The upper rod of a finger lever stops short of the arbor that turns with it, and this part bridges the gap. Coordinates are from the arbor's axis: x along the lever, y up, depth toward the finger. The arbor has a socket 2.7 mm wide, from depth -5.8 to -3.8 mm, shared with two other 1.2 mm wires; the free place is centred at (-0.24, 0.67). The rod is 1.2 mm brass wire that starts at (6.1, 5, -5.3) and heads for (39.5, 1.5, 6.6). About 40 N mm of bending passes through when the lever is pushed sideways. Yearly need: 20.

Solder is weak when it bridges two wire ends, so the strut has to overlap at both places. It is bent from half-hard C260 brass wire, 1.2 mm thick, the size that fits with the other two in the socket. The stress is 40/0.17 = 235 MPa.

The foot stands on the socket's floor. At depth -7.6 mm the first bend turns the wire through 115 degrees, out toward the rod. The second, of about 40 degrees, lays it parallel to the rod, on the side toward the finger.

From that second corner it follows the rod for 4 mm, with the centres 1.25 mm apart. That leaves a 0.05 mm gap, which draws solder in along the lap and loads it in shear. Both bends have a 1.5 mm radius, and the ends are chamfered 0.1 mm.

CAD program (OpenSCAD, mm):

```openscad
// Upper strut.

$fn = 96;

EDGE = 0.1;  // lead-in on bores and ends
SOLDER_GAP = 0.05;
SPUR_BACK = -0.9;
SPUR_WIDTH = 1.5;
HUB_LENGTH = 0.9;
CROWN_BACK = 4.5;
CUP_LENGTH = 2.5;
SOCKET_DEPTH = 2;
WASHER_T = 0.4;
WIRE_D = 1;
BEND_R = 1.5;
HOOP_BORE = 19;  // ISO 8653 ring size 60
FINGER_V = 4.1;  // the finger's axis
PLATE_T = 1.5;
SEAT_DEPTH = 0.6;
ROD_D = 1.2;
LEVER_DEPTH = -7.6;  // where the three feet turn down into the arbor
FOOT_RADIUS = 0.71;  // the feet stand round the arbor's axis
FOOT_ANGLE = 110;
UPPER_HEEL = [6.1, 5, -5.3];
TIP_HEIGHT = 1.5;
LAP = 4;  // of each strut behind its rod
RING_CROSSING = 1.25;  // from the ring's wire to the rods that lie across it
RING_D = 1.1;
RING_BORE = 16.5;  // ISO 8653 ring size 52
RING_REACH = 39.5;
HOOP_R = (HOOP_BORE + WIRE_D) / 2;
RING_R = (RING_BORE + RING_D) / 2;
PLATE_FRONT = CROWN_BACK + WASHER_T;
CARRIER_BACK = PLATE_FRONT + PLATE_T;
FINGER_DEPTH = CARRIER_BACK - SEAT_DEPTH + WIRE_D / 2 + HOOP_R;
HUB_TOP = SPUR_BACK - SPUR_WIDTH - HUB_LENGTH;
ARBOR_TOP = HUB_TOP - CUP_LENGTH;

function unit(v) = v / norm(v);

// Vector v turned by an angle about a unit axis.
function turn(v, axis, angle) =
    v * cos(angle) + cross(axis, v) * sin(angle) + axis * (axis * v) * (1 - cos(angle));

// Where the rod crosses the outside of the front ring.
crossing = [
    RING_REACH,
    TIP_HEIGHT,
    FINGER_DEPTH - sqrt(pow(RING_R + RING_CROSSING, 2) - pow(FINGER_V - TIP_HEIGHT, 2))
];

// A wire's end on the floor of the arbor's socket.
foot = [
    for (depth = [ARBOR_TOP + SOCKET_DEPTH, LEVER_DEPTH])
        [FOOT_RADIUS * cos(FOOT_ANGLE), FOOT_RADIUS * sin(FOOT_ANGLE), depth]
];

// From the arbor out to a rod's heel, and on behind the rod.
way = unit(crossing - UPPER_HEEL);
knee = UPPER_HEEL + unit(cross(cross(way, [0, 0, 1]), way)) * (ROD_D + SOLDER_GAP);
UPPER_STRUT = [foot[0], foot[1], knee, knee + way * LAP];

// Sections round the bend at b, each a centre and the unit spokes about it.
function bend(a, b, c, radius, spokes) =
    let (
        u = unit(b - a),
        v = unit(c - b),
        axis = unit(cross(u, v)),
        angle = acos(u * v),
        inward = cross(axis, u),
        pivot = b - u * radius * tan(angle / 2) + inward * radius,
        steps = ceil($fn * angle / 360)
    )
    [
        for (k = [0 : steps])
            let (t = angle * k / steps)
            [
                pivot - radius * turn(inward, axis, t),
                [for (s = spokes) turn(s, axis, t)]
            ]
    ];

function ring(centre, spokes, r) = [for (s = spokes) centre + r * s];

// A round wire through four corners that sets off along -z, with chamfered ends.
module wire(corners, d, radius, end) {
    n = $fn;
    r = d / 2;
    start = corners[0];
    finish = corners[3];
    first_way = unit(corners[1] - start);
    last_way = unit(finish - corners[2]);

    first_spokes = [for (i = [0 : n - 1]) [cos(360 * i / n), sin(360 * i / n), 0]];
    first_bend = bend(corners[0], corners[1], corners[2], radius, first_spokes);
    middle_spokes = first_bend[len(first_bend) - 1][1];
    second_bend = bend(corners[1], corners[2], corners[3], radius, middle_spokes);
    last_spokes = second_bend[len(second_bend) - 1][1];

    rings = concat(
        [
            ring(start, first_spokes, r - end),
            ring(start + first_way * end, first_spokes, r)
        ],
        [for (s = first_bend) ring(s[0], s[1], r)],
        [for (s = second_bend) ring(s[0], s[1], r)],
        [
            ring(finish - last_way * end, last_spokes, r),
            ring(finish, last_spokes, r - end)
        ]
    );
    last = len(rings) - 1;

    polyhedron(
        points = [for (section = rings) for (p = section) p],
        faces = concat(
            [[for (i = [n - 1 : -1 : 0]) i]],
            [
                for (j = [0 : last - 1])
                    for (i = [0 : n - 1])
                        let (k = (i + 1) % n)
                        [j * n + i, j * n + k, (j + 1) * n + k, (j + 1) * n + i]
            ],
            [[for (i = [0 : n - 1]) last * n + i]]
        ),
        convexity = 4
    );
}

wire(UPPER_STRUT, d = ROD_D, radius = BEND_R, end = EDGE);
```
